A tracked carrier tensions each track with an M16 screw that pushes the front idler forward. Design the abutment that the screw's nut pushes back against.

It belongs to a welded frame: two upright plates with 120 mm between their inner faces, and a level box beam between them. Take the beam's top face as datum. The screw rises rearward at 20° to it, and its axis meets your bearing face 85 mm above the beam. It may lie 1 mm off the middle of the frame and lean slightly as the idler moves. A spherical washer of 30 mm outside diameter sits between nut and abutment.

The worst push is 5.2 kN along the screw, when reversing at motor peak. Mud and water get everywhere. We need 20 a year.

The push is along the screw, so the abutment is a flat plate square to it, leaning 20° from upright. Laser-cut S355, 10 mm thick, needs no machining. It is 120 mm wide to meet both frame plates and is welded to them and to the beam, so three edges hold it. Cut square, its rear lower edge stands 3.4 mm above the beam, and the weld fills that.

From the beam to the screw is 85 / cos 20° = 90.5 mm along the plate; another 22 mm above the axis makes it 112.5 mm high.

The hole is 20 mm for the M16 screw, which leaves room for lean and the 1 mm offset and still gives the 30 mm washer a seat.

Counting only the 44 mm band round the screw, with its sides hinged, since the frame plates can give: 5,200 × 120 / 4 = 156 N·m on (44 − 20) × 10² / 6 = 400 mm³, or 390 MPa. Alone, the band would begin to yield at its surface. It folds only at 355 × (44 − 20) × 10² / 4 = 213 N·m, 1.37 times the load, and the plate below it, welded to the beam, takes a share. S355 carries that.

The part in CadQuery (millimetres):

```python
"""Beam end. Stands on the beam between the two plates, square to the tension screw, which is its z axis; x points up."""

from math import asin, atan2, cos, dist, pi, radians, sin
import cadquery as cq


def runs(wheels):
    """The straight runs of a band round wheels (x, z, radius), anticlockwise: heading, length, and the wrap that follows."""
    legs = []
    for a, b in zip(wheels, wheels[1:] + wheels[:1]):
        apart = dist(a[:2], b[:2])
        lean = asin((a[2] - b[2]) / apart)
        legs.append((atan2(b[1] - a[1], b[0] - a[0]) + lean, apart * cos(lean)))
    return [(heading, length, (on[0] - heading) % (2 * pi)) for (heading, length), on in zip(legs, legs[1:] + legs[:1])]


def band_length(wheels):
    return sum(length + wrap * wheel[2] for (_, length, wrap), wheel in zip(runs(wheels), wheels[1:] + wheels[:1]))


def tensioned(wheels_at, length, guess):
    """The wheels, with the one that slides set so that a band of this length is taut."""
    for _ in range(8):
        now = band_length(wheels_at(guess))
        guess += (length - now) / (band_length(wheels_at(guess + 1)) - now)
    return wheels_at(guess)


TRACK_PITCH = 72
TRACK_LINKS = 34
CORD_IN, CORD_OUT, LUG_HEIGHT = 10, 11, 19  # rubber inside and outside the steel cords
SPROCKET = (742, 288)
SPROCKET_TEETH = 12
SPROCKET_ROOT = SPROCKET_TEETH * TRACK_PITCH / (2 * pi) - CORD_IN
TREAD_Z = LUG_HEIGHT + CORD_OUT + CORD_IN
ROLLER_D = 110
ROLLERS = [(240 + 155 * k, TREAD_Z + ROLLER_D / 2) for k in range(4)]
IDLER_D = 270
TRACK_WHEELS = tensioned(lambda x: [(*SPROCKET, SPROCKET_ROOT + CORD_IN), (x, TREAD_Z + IDLER_D / 2, IDLER_D / 2 + CORD_IN),
                                    (*ROLLERS[-1], ROLLER_D / 2 + CORD_IN)], TRACK_LINKS * TRACK_PITCH, 0)
IDLER = TRACK_WHEELS[1][:2]
FRAME_GAP = 120
BEAM_HEIGHT = 40
BEAM_Z = 178
SCREW_ANGLE = 20
END_AT = 316
END_THICK = 10
END_ABOVE = 22
END_BELOW = (IDLER[1] + END_AT * sin(radians(SCREW_ANGLE)) - BEAM_Z - BEAM_HEIGHT / 2) / cos(radians(SCREW_ANGLE))

result = (
    cq.Workplane("XY")
    .moveTo((END_ABOVE - END_BELOW) / 2, 0)
    .rect(END_ABOVE + END_BELOW, FRAME_GAP)
    .moveTo(0, 0)
    .circle(20 / 2)  # room for the screw to lean, and to lie off the frame's middle
    .extrude(END_THICK)
)
```
